Outer case of a benchtop centrifuge, 4,000 a year. It encloses mains wiring and a 135 W motor. Datum: rotor axis, bench at z 0; mm.

- Base sheet: top at z 17; 4.2 tapping screws at (±118, −106) and (±118, 88).
- Deck: joint at z 192, 276 wide, rear y 152, front arc R875 to y −141.5. Hooks 2.4 × 16 enter with rear ends near (±90, −112), (±56, 141), then slide back 6. M4 screws from behind at x ±88, z 183.
- Bowl: 258 across, rim underside z 214.6; 3.5 tapping screws at (±124, ±66).
- Bowed front film 235 × 69 × 0.5. From its middle: lamp Ø10 (−94.5, 16.5); rocker 19 × 12.7 (−93.5, −7.5); Ø10 bushes (−54, 1), (85.5, 1.5), each with a Ø2.8 lug 10.5 below; meter 55 × 21 (20, 12), M3 studs 17 above and 29 below.
- Rear inlet 27 × 31 at x −35, z 60.
- Switch leads pass down at (−120, 111).
- Wet hinge parts hang to z 169 at x ±(81 to 106), behind y 113. As the lid opens, the arms' tails swing forward to y 106 below the joint.

The case must insulate, resist fire and carry many fixings, so it is moulded in flame-retardant ABS with 3 mm walls and 0.6 degrees of draft. The core leaves downward.

Four posts reach the base. They are cored from above down to z 34, which avoids thick plastic and leaves a short screw boss at the foot. Four bosses on the top carry the bowl around a 259 mm opening.

Slots of 3 × 17 mm let the deck's hooks in and leave room for the slide. A low lip inside the joint locates the deck.

Under each hinge a closed gutter with its floor at z 165 catches liquid and drains it through an 8 × 3 mm hole in the rear wall, to keep it off the wiring.

The lower front slopes by 13.5 degrees, which turns the controls up towards the user. One level slide forms all panel openings, so they widen outwards, towards one side. Ten 3 × 40 mm slots in the rear wall let out the motor's heat.

The part in CadQuery (millimetres):

```python
"""Body."""

from math import cos, degrees, radians, sin, sqrt, tan
import cadquery as cq

HALF_W, REAR, FRONT, BOW_R, CORNER_R = 138, 152, 141.5, 875, 8
BOTTOM, KINK, SEAM, DECK_Z = 15, 110, 192, 222
WALL = 3
DRAFT = 1
BODY_DRAFT = 0.6
SLOPE = 13.5
BLEND_R = 30
POSTS = [(x, y) for x in (-118, 118) for y in (-106, 88)]
POST_R, POST_WALL, POST_FLOOR = 11, 2.4, 34
HOOKS = [(s * x, y) for s in (-1, 1) for x, y in ((90, -112), (56, 141))]  # rear ends of the slots that the deck hooks into
HOOK_SLOT = (3, 17)
DECK_SLIDE = 6
BOSS_R, PILOT = 4.5, 3.4  # for 4.2 tapping screws
SWITCH_AT = (-120, 111)
WIRE_HOLE = 8
INLET_X, INLET_Z, INLET_W, INLET_H = -35, 60, 27, 31  # IEC 60320 C14 with fuse drawer
VENT_X, VENT_Z, VENT_PITCH, VENT_COUNT, VENT = 30, 70, 8, 10, (3, 40)
LID_BOSS_R, LID_PILOT = 4, 2.8  # for 3.5 tapping screws
ARM_X = 104
PIN_Z = 210
LEAF_X = -16
LUG_Z = -27
GUTTER = [(110, 104), (110, 148.8), (78, 148.8), (78, 118), (94, 104)]  # a shut pocket under each hinge
GUTTER_R = 2
GUTTER_Z, GUTTER_WALL, DRAIN = 165, 2.5, (8, 3)  # it drains through the rear wall
PANEL_Z = 66
PANEL_W = 235
PANEL_H = 69
PANEL_SAG = 2
PANEL_CORNER = 3
OVERLAY_T = 0.5
LAMP, ROCKER, SPEED, METER, TIMER = (-94.5, 16.5), (-93.5, -7.5), (-54, 1), (20, 12), (85.5, 1.5)
LAMP_D = 10
BUSH_D = 10
ROCKER_BODY = (19, 12.7)
METER_WINDOW = (55, 21)
METER_SCREWS = (17, -29)
POT_LUG = -10.5
BOWL_R = 128
BOWL_T = 1
BOWL_SCREWS = [(x, y) for x in (-124, 124) for y in (-66, 66)]
GASKET_GAP = 3.4
BASE_T = 2
LEAN = tan(radians(BODY_DRAFT))
UNDER = DECK_Z - WALL
RIM_Z = UNDER - GASKET_GAP - BOWL_T
BASE_TOP = BOTTOM + BASE_T
BOW_STATIONS = range(-15, 16, 5)


def polar(r, angle):
    return r * cos(radians(angle)), r * sin(radians(angle))


def bow(z):
    """Radius of the body's front at height z."""
    return BOW_R + (SEAM - max(z, KINK)) * LEAN + max(KINK - z, 0) * tan(radians(SLOPE))


DECK_SCREWS = [(s * (ARM_X + LEAF_X), PIN_Z + LUG_Z) for s in (-1, 1)]
PANEL = cq.Location((0, BOW_R - FRONT - bow(PANEL_Z), PANEL_Z), (1, 0, 0), 90 - SLOPE)
PANEL_R = bow(PANEL_Z) / cos(radians(SLOPE))


def on_bow(place, v=0, w=0):
    """A frame on the bowed panel, in the panel's own coordinates; z points outward."""
    turn = cq.Location((0, 0, -PANEL_R), (0, 1, 0), degrees(place[0] / PANEL_R))
    return turn * cq.Location((0, place[1] + v, PANEL_R + w))


def on_panel(place, v=0, w=0):
    return PANEL * on_bow(place, v, w)


def position(frame):
    return frame.toTuple()[0]


PANEL_SCREWS = [on_panel(METER, v, -OVERLAY_T) for v in METER_SCREWS]


def outline(*corners):
    """A polygon; a third number rounds its corner."""
    sketch = cq.Sketch().face(cq.Wire.makePolygon([cq.Vector(c[0], c[1], 0) for c in corners], close=True))
    for x, y, *radius in corners:
        if radius:
            sketch = sketch.vertices(cq.selectors.NearestToPointSelector((x, y, 0))).fillet(radius[0]).reset()
    return sketch


def turned(*corners):
    """A half section of (r, z) corners, revolved about z."""
    return cq.Workplane("XZ").placeSketch(outline(*corners)).revolve(360, (0, 0, 0), (0, 1, 0))


def ring(d, hole, t):
    return turned((hole / 2, 0), (d / 2, 0), (d / 2, t), (hole / 2, t))


def boss(r, height, pilot):
    """A cored screw boss with draft, standing on its free end."""
    return turned((pilot / 2, 0), (r, 0), (r + height * LEAN, height), (pilot / 2 - height * LEAN, height))


def plan(inset):
    """The case seen from above."""
    return (
        cq.Sketch()
        .push([(0, BOW_R - FRONT)])
        .circle(BOW_R - inset)
        .reset()
        .push([(0, REAR - inset - 200)])
        .rect(2 * (HALF_W - inset), 400, mode="i")
        .reset()
        .vertices()
        .fillet(max(CORNER_R - inset, 2))
        .reset()
    )


def case(inset):
    """The body's solid form, less a wall of inset."""
    top, slant, back = SEAM - inset, inset / cos(radians(SLOPE)), BOW_R - 320
    low, high = [(SEAM - z) * LEAN - inset for z in (BOTTOM, top)]
    across = (
        cq.Workplane("XZ", origin=(0, 200, 0))
        .polyline([(-HALF_W - low, BOTTOM), (HALF_W + low, BOTTOM), (HALF_W + high, top), (-HALF_W - high, top)])
        .close()
        .extrude(500)
    )
    along = (
        cq.Workplane("YZ", origin=(-200, 0, 0))
        .polyline([(-250, BOTTOM), (REAR + low, BOTTOM), (REAR + high, top), (-250, top)])
        .close()
        .extrude(400)
    )
    side = outline((back, 0), (bow(0) - slant, 0), (bow(KINK) - slant, KINK, BLEND_R + inset), (bow(top + 1) - inset, top + 1), (back, top + 1))
    bowed = (
        cq.Workplane("XZ", origin=(0, BOW_R - FRONT, 0))
        .placeSketch(*[side.moved(cq.Location((0, 0, 0), (0, 1, 0), angle - 90)) for angle in BOW_STATIONS])
        .loft()
    )
    return (
        across.intersect(along)
        .intersect(bowed)
        .edges()
        .filter(lambda e: e.BoundingBox().zlen > 1)
        .fillet(CORNER_R - inset)
    )


def panel_outline(grow=0):
    """The panel's outline, as a block through the bow."""
    x, y = PANEL_W / 2 + grow, PANEL_H / 2 + grow
    return (
        cq.Workplane("XY", origin=(0, 0, -20))
        .moveTo(-x, PANEL_SAG - y)
        .threePointArc((0, -y), (x, PANEL_SAG - y))
        .lineTo(x, PANEL_SAG + y)
        .threePointArc((0, y), (-x, PANEL_SAG + y))
        .close()
        .extrude(40)
        .edges("|Z")
        .fillet(PANEL_CORNER + grow)
    )


def panel_skin(grow, w0, w1):
    """The panel's outline, between two depths of the bow."""
    inner, outer = [
        [(x, y - PANEL_R) for x, y in (polar(PANEL_R + w, 90 + angle) for angle in BOW_STATIONS)]
        for w in (w0, w1)
    ]
    return (
        cq.Workplane("XZ", origin=(0, PANEL_H, 0))
        .spline(inner)
        .lineTo(*outer[-1])
        .spline(outer[::-1])
        .close()
        .extrude(2 * PANEL_H)
        .intersect(panel_outline(grow))
    )


PANEL_HOLES = [(LAMP, LAMP_D), (SPEED, BUSH_D), (TIMER, BUSH_D)]
PANEL_WINDOWS = [(ROCKER, ROCKER_BODY), (METER, METER_WINDOW)]


def panel_openings():
    """One level slide forms all holes in the panel wall. Each widens on that side only, which leaves the bezels their seat."""
    openings = cq.Workplane()
    for place, size in PANEL_HOLES + PANEL_WINDOWS:
        frame = on_panel(place, w=-WALL - 0.6)
        x, y, z = position(frame)
        drift = cq.Vector(*position(frame.inverse * cq.Location((x, y - 1, z))))
        drift = drift * ((WALL + 1) / drift.z)
        sections = []
        for seat, du, dv, draft in (((0, 0, 0), 0, 0, 0), ((drift.x / 2, drift.y / 2, drift.z), abs(drift.x), abs(drift.y), 0.3)):
            if isinstance(size, tuple):
                section = cq.Sketch().rect(size[0] + du + draft, size[1] + dv + draft)
            else:
                section = cq.Sketch().circle((size + sqrt(du ** 2 + dv ** 2) + draft) / 2)
            sections.append(section.moved(cq.Location(seat)))
        openings = openings.union(cq.Workplane(cq.Plane(frame)).placeSketch(*sections).loft())
    countersink = turned((0, -1.9), (1.5, -1.9), (4.4, 1), (0, 1)).val()
    for screw in PANEL_SCREWS:  # the meter's studs, countersunk under the overlay
        openings = openings.union(cq.Workplane(obj=countersink.moved(screw)))
    studs = [screw * cq.Location((0, 0, -2)) for screw in PANEL_SCREWS]
    lugs = [on_panel(place, POT_LUG, -2) for place in (SPEED, TIMER)]
    for x, y, z in map(position, studs + lugs):
        openings = openings.union(cq.Workplane("XZ", origin=(x, y + WALL, z)).circle(1.8).extrude(2 * WALL))
    return openings


def rear_openings():
    """The inlet's cut-out, the vents, the gutters' drains and the deck screws' holes."""
    return (
        cq.Workplane("XZ", origin=(0, REAR + 5, 0))
        .pushPoints([(INLET_X, INLET_Z)])
        .rect(INLET_W + 0.4, INLET_H + 0.4)
        .pushPoints([(VENT_X + (i - (VENT_COUNT - 1) / 2) * VENT_PITCH, VENT_Z) for i in range(VENT_COUNT)])
        .slot2D(VENT[1], VENT[0], 90)
        .pushPoints([(s * ARM_X, GUTTER_Z + DRAIN[1] / 2) for s in (-1, 1)])
        .rect(*DRAIN)
        .pushPoints(DECK_SCREWS)
        .circle(2.25)
        .extrude(10)
    )


def post_room():
    """The hollow of a post, cored from above."""
    r, top = POST_R - POST_WALL, SEAM + 1
    return turned((0, POST_FLOOR), (r - (top - POST_FLOOR) * tan(radians(DRAFT)), POST_FLOOR, 1), (r, top), (0, top))


def gutters(wall):
    """The room in both gutters, grown by wall."""
    depth = SEAM - GUTTER_Z + wall
    core = cq.Wire.makePolygon([cq.Vector(x, y, SEAM) for x, y in GUTTER], close=True).offset2D(-GUTTER_R)[0]
    mouth = core.offset2D(GUTTER_R + wall)[0]
    foot = core.offset2D(GUTTER_R + wall - depth * tan(radians(DRAFT)))[0].moved(cq.Location((0, 0, -depth)))
    return (
        cq.Workplane(obj=cq.Solid.makeLoft([foot, mouth], True))
        .faces("<Z")
        .edges()
        .fillet(GUTTER_WALL / 2 + wall)
        .mirror("YZ", union=True)
    )


def body_room():
    """The hollow of the body, rounded where walls, posts and gutters meet its top."""
    foot_r = POST_R - (SEAM - POST_FLOOR + POST_WALL) * tan(radians(DRAFT))
    post = turned((0, BASE_TOP), (BOSS_R, BASE_TOP), (BOSS_R + 0.3, POST_FLOOR - POST_WALL, 1), (foot_r, POST_FLOOR - POST_WALL, 2), (POST_R, SEAM - 1), (0, SEAM - 1))
    room = case(WALL)
    for x, y in POSTS:
        room = room.cut(post.translate((x, y, 0)))
    return room.cut(gutters(GUTTER_WALL)).faces(">Z").edges().fillet(WALL / 2)


body = case(0).cut(body_room())

# lip that locates the deck
seam = cq.Workplane("XY", origin=(0, 0, SEAM))
lip = (
    seam.placeSketch(plan(WALL + 0.3))
    .extrude(3)
    .cut(seam.placeSketch(plan(WALL + 2.3)).extrude(3))
    .cut(cq.Workplane("XY", origin=(0, REAR, SEAM)).box(2 * HALF_W, 2 * (CORNER_R + DECK_SLIDE), 10))
)
body = body.union(lip)

hollow = post_room()
pilot = turned((0, BASE_TOP), (PILOT / 2, BASE_TOP), (PILOT / 2 - 0.2, POST_FLOOR + 1), (0, POST_FLOOR + 1))
for x, y in POSTS:
    body = body.cut(hollow.translate((x, y, 0))).cut(pilot.translate((x, y, 0)))

body = body.union(gutters(GUTTER_WALL)).cut(gutters(0))

lid_boss = boss(LID_BOSS_R, RIM_Z - SEAM, LID_PILOT).rotate((0, 0, 0), (1, 0, 0), 180)
for x, y in BOWL_SCREWS:
    body = body.union(lid_boss.translate((x, y, RIM_Z)))

# kerb round the hole for the lid switch's leads
body = body.union(ring(WIRE_HOLE + 4, WIRE_HOLE + 0.4, 2.5).translate((*SWITCH_AT, SEAM)))

# openings in the top
top_openings = (
    cq.Workplane("XY", origin=(0, 0, SEAM - WALL))
    .circle(BOWL_R + BOWL_T + 0.5)
    .pushPoints([(x, y - HOOK_SLOT[1] / 2) for x, y in HOOKS])
    .rect(*HOOK_SLOT)
    .pushPoints([SWITCH_AT])
    .circle(WIRE_HOLE / 2)
    .extrude(WALL)
)
body = body.cut(top_openings)

body = body.cut(cq.Workplane(obj=panel_skin(0.8, -OVERLAY_T, 2).val().moved(PANEL)))
body = body.cut(panel_openings()).cut(rear_openings())

result = body
```
